Each of the two rotors in a small server fan turns on its own shaft at 12,000 rpm. Measure along the axis from the outer face of the farther bearing, positive toward the hub.

- Two ball bearings, bore 2 mm, at 0 to 2.3 and 11 to 13.3. Their inner rings must slide on.
- A slit washer, bore 1.6, outside 3.2, thickness 0.25, bears on the farther inner ring at 0 and retains the rotor. It is pushed on while the rotor is held down against its spring.
- The plastic hub is moulded on from 15.7 up to its face at 19 and must not creep off or turn.
- Spring preload is 2.5 N, trying to draw the shaft out toward the hub.
- Free room beyond the washer: 3 mm.
- Up to 70 °C; no plating that could flake into the bearings.
- 600,000 a year.

Two sliding inner rings and a moulded hub can share one diameter, so the shaft is a plain 1.99 mm pin, 20 mm long, that can be ground through-feed. That is 0.01 mm under the bearing bore. Stainless 420, turned from drawn wire and hardened before grinding, resists wear under the rings and needs no plating.

The washer's groove is 1.55 mm across and 0.5 mm wide, twice the washer's thickness. The rotor can therefore be pressed down anywhere up to 0.25 mm while the washer goes on. Released, the groove's end wall pulls on the washer over 1.1 mm², about 2.3 MPa at 2.5 N.

In the hub the surface is knurled against turning, and a neck 1.7 mm across and 0.6 mm wide lets the plastic lock it lengthwise. Both ends have 0.25 mm chamfers; the one at the free end leads the bearings and washer on.

CAD program (CadQuery, mm):

```python
"""Shaft."""

import cadquery as cq

BEARING_BORE = 2
BEARING_D = 5
SHAFT_D, SHAFT_L, SHAFT_Z, SHAFT_CHAMFER = BEARING_BORE - 0.01, 20, -1.4, 0.25
NECK_D, NECK_Z, NECK_W = 1.7, 16.8, 0.6
CLIP_T = 0.25
CLIP_GROOVE_D, CLIP_GROOVE_W = 1.55, 0.5


def sleeve(bore, outside, length):
    return cq.Workplane("XY").circle(outside / 2).circle(bore / 2).extrude(length)


result = (
    cq.Workplane("XY", origin=(0, 0, SHAFT_Z))
    .circle(SHAFT_D / 2)
    .extrude(SHAFT_L)  # knurled in the hub
    .edges("%CIRCLE")
    .chamfer(SHAFT_CHAMFER)
)
for z, root, width in ((-CLIP_T, CLIP_GROOVE_D, CLIP_GROOVE_W), (NECK_Z, NECK_D, NECK_W)):
    result = result.cut(sleeve(root, BEARING_D, width).translate((0, 0, z)))
```
